Fastening half for the thigh cuff of a right leg brace. A 38 mm leather strap, lined with 36 mm woven loop, is fixed at the outer side and laid across the front by the helper. It ends 50 degrees past the front toward the inner side. Design what it grips.

Seen from above, the cuff's front is a half circle. The leather's outer face has a 72 mm radius. A 3 mm metal band lies on that face round the back and ends where the half circle begins on the inner side. The leather is split 55 degrees from the front toward the outer side. The cuff is 58 mm high and slants, 27 mm up at the outer side and 27 mm down at the inner.

The strap pulls with about 260 N. It is opened several times a day. 120 a year.

The strap's lining is loop, so this half is hook tape, sewn to the leather.

The strap and tape overlap from 50 degrees on the inner side to the split at 55 degrees on the outer. That is about 131 mm, and with a 32 mm tape the grip is 42 square cm. At 260 N it works at about 6 N per square cm. Where the strap lies, the 32 mm tape stays hidden under the 36 mm lining. The rest, past the strap's end, is bare and lets the strap be pulled tighter.

It starts 2 mm from the end of the metal band and stops about 3 mm short of the leather's edge at the split, so the cuff can still fold open there. It is 3 mm thick, the same as the band, and the strap lies on one even surface.

The tape rises toward the outer side with the cuff. Laid flat it is therefore not straight: it bows about 7 mm over its length of about 180 mm, and a straight tape would pucker or leave the strap's line. It is cut to a curved pattern from 50 mm hook tape, 32 mm high all along, and laid round a form to take the curve. Both ends stand upright on the cuff, which puts the outer one 13 degrees off square to the tape's edges.

The model, in FreeCAD:

```python
"""Right red tape.

The front faces -y and the outer side -x. The origin is at the cuff's middle height, 12 mm behind the centre of the front half circle.
"""

import math
import FreeCAD as App
import Part
from FreeCAD import Vector

HALF, RISE = 75, 27
CUFF_FLAT, CUFF_GAP, CUFF_OPEN = 12, 2, 55  # flat under the upright, the opening and its angle
BAND_T = 3
TAPE_W = 32

centre = Vector(0, -CUFF_FLAT, 0)
up = Vector(0, 0, 1)
inner = HALF - BAND_T
start = CUFF_GAP / HALF
end = math.radians(90 + CUFF_OPEN) - 2 * CUFF_GAP / HALF


def slanted_edge(radius, trim=0.1):
    """The lower edge at that radius, which falls toward +x, a little longer than the tape."""
    middle = centre - up * (TAPE_W / 2)
    ellipse = Part.Ellipse(middle + Vector(radius, 0, -RISE), middle + Vector(0, radius, 0), middle)
    return Part.ArcOfEllipse(ellipse, -end - trim, -start + trim).toShape()


# The tape's curved wall, taller than the tape
tall = RISE + TAPE_W
section = Part.Face(Part.makePolygon([
    centre + Vector(inner, 0, -tall),
    centre + Vector(HALF, 0, -tall),
    centre + Vector(HALF, 0, tall),
    centre + Vector(inner, 0, tall),
    centre + Vector(inner, 0, -tall),
]))
section.rotate(centre, up, -math.degrees(start))
wall = section.revolve(centre, Vector(0, 0, -1), math.degrees(end - start))

# A slanted slab with its edges square to the tape's faces
slab = Part.makeRuledSurface(slanted_edge(inner - 2), slanted_edge(HALF + 2)).extrude(up * TAPE_W)

result = wall.common(slab)
Part.show(result)
```
